We need the piece that holds a drone's rotor motor on the end of its arm tube, inside a plastic pod.

Datum: centre of the motor's base face; x outboard, z up. The base is 44 mm across, with four M3 at 45° on a 25 mm circle. Its shaft end, 5.4 mm across with its clip, hangs 2 mm below the face, and the 58 mm bell spins from z = 6 up. The carbon tube, 25 mm outside and 23 inside, ends at x = -25.9, z = -8.2 and rises 5° outboard. Three leads leave it through a rubber disc, 20.2 x 2 mm, which needs a seat at the tube's end.

Two M3 studs, 6 mm long, come from below at y = ±15.5. Their seat plane passes through x = -3.7, z = -16.9 and rises 11° outboard. They carry the pod's cover.

Thrust is 38 N up, torque 0.88 N m. The motor sheds heat into this part, and air flows down past it. It goes in through a 65 mm round opening above. 1,200 a year.

Thrust puts only 38 N x 26 mm = 1 N m into the tube, so heat, access and lead routing shape this piece more than strength. Aluminium 6061 conducts well and mills quickly.

A 3 mm deck, 27 mm wide, carries the motor, with a 10 mm hole for its shaft end. Two 1.5 mm ribs hang below it in the cooling air, and the channel between them, open below, takes the leads. The deck stops 12.5 mm past the motor's centre, just beyond the outer screws, which leaves the air a way down.

A plug of 22.9 mm, 17 mm long, is bonded into the tube. Its 20.5 mm bore narrows to 17 mm at the tube's end, and that shoulder seats the rubber disc. Ears at the sides are cut to the 11° plane and tapped for the studs. The whole is about 55 mm long and passes the 65 mm opening.

The model, in build123d:

```python
"""Motor mount."""

from functools import cache
from build123d import *

WALL = 1.5
MOTOR_R = 500
COUPLING_R = 247.5
COUPLING_Z = 436
DIHEDRAL = 5
SEAT_PLAY = 0.1
SPAR = (25, 23)
SPAR_AT = -31.5
SPAR_L = 259
MOTOR_Z = 464
POD_BOTTOM = -36
POD_SLOPE = 11
SLIDE_PLAY = 0.3
SLIDE_BUSH, SLIDE_FLANGE = (3.2, 5, WALL + SLIDE_PLAY), (8, 0.7)  # bore, shank, its length; diameter, thickness
MOUNT_W, MOUNT_T, MOUNT_WALL, MOUNT_SEAT, MOUNT_EAR_TOP, MOUNT_PLUG_L, MOUNT_BORE, MOUNT_THROAT = 27, 3, 1.5, (-23, 12.5), -7.5, 17, 20.5, 17
COVER_SCREW_Y = 15.5
POD_POST_L = 17
MOTOR_PCD = 25
CLEAR = {2: 2.4, 2.2: 2.5, 2.5: 2.9, 3: 3.4, 4: 4.5}
DOWN = (Align.CENTER, Align.CENTER, Align.MAX)
CUT, FLIP = Mode.SUBTRACT, Rot(180, 0, 0)


def outline(points, plane=Plane.XZ):
    """A face through points; a list among them is one smooth curve."""
    edges, runs = [], [p if isinstance(p, list) else [p] for p in points]
    for run, after in zip(runs, runs[1:] + runs[:1]):
        spots = [plane.from_local_coords(p) for p in run]
        if len(run) > 1:
            edges.append(Edge.make_spline(spots))
        edges.append(Edge.make_line(spots[-1], plane.from_local_coords(after[0])))
    return Face(Wire(edges))


def rounded(points, plane=Plane.XY):
    """A polygon; a third number is that corner's radius."""
    face = outline([p[:2] for p in points], Plane.XY)
    for x, y, r in (p for p in points if len(p) == 3):
        face = face.fillet_2d(r, [face.vertices().sort_by_distance((x, y, 0))[0]])
    return plane * (face if face.normal_at().Z > 0 else -face)


def turned(*profiles):
    """A half section from profiles of (diameter, z)."""
    return outline([(d / 2, z) for profile in profiles for d, z in profile])


def drill(places, d, depth):
    """Holes that go in along each place's -z."""
    with Locations(*places):
        Cylinder(d / 2, depth, align=DOWN, mode=CUT)


def block(xs, ys, zs, mode=Mode.ADD):
    with Locations((sum(xs) / 2, sum(ys) / 2, sum(zs) / 2)):
        Box(*(abs(b - a) for a, b in (xs, ys, zs)), mode=mode)


def circle_of(r, count, z=0, start=0):
    return [Rot(0, 0, start + 360 * k / count) * Pos(r, 0, z) for k in range(count)]


def each(frames, *places):
    return [frame * place for frame in frames for place in places or [Pos()]]


def both(half):
    return -half, half


COUPLING = Pos(COUPLING_R, 0, COUPLING_Z) * Rot(0, 90 - DIHEDRAL, 0)
POD_AT = Pos(MOTOR_R, 0, MOTOR_Z)
ARM_ROOT = POD_AT.inverse() * COUPLING
SPAR_END = ARM_ROOT * Pos(0, 0, SPAR_AT + SPAR_L)
HATCH = Pos(0, 0, POD_BOTTOM) * Rot(0, -POD_SLOPE, 0)
POST_SEAT = HATCH * Pos(0, 0, SLIDE_BUSH[2] + SLIDE_FLANGE[1] + POD_POST_L)


def cover_holes(z):
    return [Pos(0, y, z) for y in both(COVER_SCREW_Y)]


def motor_holes(z):
    return circle_of(MOTOR_PCD / 2, 4, z, 45)


def tube_plug(tube, bore, length):
    """Half section of a plug that is bonded into a carbon tube."""
    d = tube[1] - SEAT_PLAY
    return turned([(bore, 0), (d, 0), (d, length - 0.6), (d - 1.2, length), (bore, length)])


MOUNT_TOP = (SPAR_END * Pos(-SPAR[0] / 2, 0)).position.Z
MOUNT_BACK = (SPAR_END * Pos(0, 0, -MOUNT_PLUG_L)).position.X - 1.5


def mount_plan(ears):
    half, x = MOUNT_W / 2, POST_SEAT.position.X - 0.7
    ear = [(x + 7.5, half, 4.2), (x + 3.5, COVER_SCREW_Y + 3.5, 3), (x - 3.5, COVER_SCREW_Y + 3.5, 3), (x - 7.5, half, 4.2)]
    side = [(MOUNT_SEAT[1], half), *ear * ears, (MOUNT_BACK, half)]
    return rounded(side + [(p[0], -p[1], *p[2:]) for p in side[::-1]])


def mount_channel():
    half = MOUNT_W / 2 - MOUNT_WALL
    side = [(MOUNT_SEAT[1] + 8, half, 4.2), (MOUNT_SEAT[0], half, 4.2)]
    return rounded(side + [(x, -y, r) for x, y, r in side[::-1]])


@cache
def make_motor_mount():  # bonded into the spar; its ribs stand in the cooling air as the motor's heat sink
    with BuildPart() as part:
        extrude(Pos(0, 0, MOUNT_TOP) * mount_plan(False), -30)
        extrude(Pos(0, 0, MOUNT_EAR_TOP) * mount_plan(True), -20)
        split(bisect_by=Plane(POST_SEAT))
        split(bisect_by=Plane(SPAR_END))
        block((MOUNT_SEAT[0], MOUNT_W), both(MOUNT_W), (0, MOUNT_TOP), CUT)
        extrude(Pos(0, 0, -MOUNT_T) * mount_channel(), -30, mode=CUT)
        add(SPAR_END * FLIP * revolve(tube_plug(SPAR, MOUNT_BORE, MOUNT_PLUG_L), Axis.Z, mode=Mode.PRIVATE))
        drill([SPAR_END * FLIP], MOUNT_THROAT, 4.5)
        drill([Pos()], 10, MOUNT_T)
        drill(motor_holes(0), CLEAR[3], MOUNT_T)
        drill(each([POST_SEAT], *each(cover_holes(0), FLIP)), 3, 12)
    return part.part


result = make_motor_mount()
```
